- Sits between the outer rings of the two ball bearings in a drone's propeller motor and keeps them apart.
- Both bearings are 8 × 16 × 5 mm, in one straight 15.99 mm bore of an aluminium housing. From the lower bearing's underside they occupy 0 to 5 and 11.5 to 16.5 mm.
- Inside it turns an aluminium sleeve, 10.4 mm in diameter and 6.5 mm long, clamped between the inner rings.
- The rotor's lift, up to 60 N, passes from the lower outer ring through this piece to the upper one.
- The motor runs hot.
- 240 a year.

The bearings leave a gap of 6.5 mm, and that is the length. What matters is that it equals the inner sleeve's length: any difference becomes axial load on the balls when the inner rings are clamped. So the two are measured and paired.

It is turned from 6061 bar, the same metal family as housing and sleeve, so all three grow together when the motor is hot. The outside is 15.9 mm, which slides into the bore without dragging on the seats. The bore is 14 mm and leaves 1.8 mm all round the turning sleeve. The 0.95 mm wall is ample: 60 N over 45 mm² is 1.3 MPa. The ends stay square, without chamfers, so that the thin wall keeps its full face on the rings.

The model, in OpenSCAD:

```openscad
// Bearing spacer. It stands on z = 0, which is 5 mm above the lower bearing's underside.

$fn = 96;

BEARING_D = 16;
BEARING_W = 5;
BASE_SPIGOT = -1.5;
BASE_TOP = 16;
BASE_LIP_D = 14;
UPPER_BEARING = BASE_TOP - 1 - BEARING_W;

eps = 0.01;

module sleeve(bore, d, length) {
    difference() {
        cylinder(d = d, h = length);
        translate([0, 0, -eps])
            cylinder(d = bore, h = length + 2 * eps);
    }
}

sleeve(BASE_LIP_D, BEARING_D - 0.1, UPPER_BEARING - BASE_SPIGOT - BEARING_W);
```
